Design the band that clamps a rubber guard rim round the oblong plate of a vacuum lifter; 150 a year are wanted. The rim's outside measures 458 x 886 mm with 174 mm corner radii, its upright face is 14 mm high, and the band must be able to draw it in by about 0.5 mm at the corners. A bought screw lock for 10 mm band, 38 mm long, joins the ends on one short side, 32 mm from the middle; the band works close to the floor, in dust and damp, and gets knocked.

Stainless 304 needs no coating, which knocks and the sliding lock would soon scrape off.

The strip is 10 mm wide to suit the lock and leaves 4 mm of the rim's upright face to spare. At 0.8 mm thick it lies flat along the straight sides and can be rolled to the four corners without a special tool.

Its inside is 0.04 mm smaller than the rim on every side, so it bears on the rubber from the start. The ends stand 4 mm apart under the lock. Drawing the corners in by 0.5 mm shortens the band by 2π x 0.5 = 3.1 mm, so the ends still do not meet.

The lock is spot-welded to one end, and its screw draws the other. A smooth end would give the screw nothing to bite, and the band could not be tightened. So ten cross slots take up the last 26 mm of that end: 17 mm lie under the lock at the start, and 20 mm once the band is drawn in. The slotted end is the one on the middle's side of the gap, where the strip is straight for long enough.

Each slot is 6 mm long, which leaves 2 mm of strip above and below it, and 1.5 mm wide, to give the slanting thread room. Their pitch of 2.5 mm is assumed: it must be checked against the screw of the bought lock, and corrected if need be, before the strip is cut.

CAD program (OpenSCAD, mm):

```openscad
// Seal band.

$fn = 720;

PLATE_W = 444;
PLATE_L = 872;
PLATE_R = 167;
RIM_WALL = 7;
BAND_H = 10;
BAND_T = 0.8;
BAND_GAP = 4;
BUCKLE_X = 32;
SLOT_PITCH = 2.5;  // assumed; must match the screw of the bought lock
SLOT_W = 1.5;
SLOT_L = 6;
SLOTS = 10;
BAND_OUT = RIM_WALL - 0.04;
eps = 0.01;

// Outline of the plate, grown by out
module outline(out) {
    offset(r = PLATE_R + out)
        square([PLATE_W - 2 * PLATE_R, PLATE_L - 2 * PLATE_R], center = true);
}

module band() {
    difference() {
        linear_extrude(height = BAND_H)
            outline(BAND_OUT + BAND_T);

        translate([0, 0, -eps])
            linear_extrude(height = BAND_H + 2 * eps) {
                outline(BAND_OUT);
                translate([BUCKLE_X, -PLATE_L / 2])
                    square([BAND_GAP, 4 * RIM_WALL], center = true);
            }

        // Cross slots for the lock's screw, in the end that it draws
        for (k = [1 : SLOTS])
            translate([BUCKLE_X - BAND_GAP / 2 - k * SLOT_PITCH, -PLATE_L / 2, BAND_H / 2])
                cube([SLOT_W, 4 * RIM_WALL, SLOT_L], center = true);
    }
}

band();
```
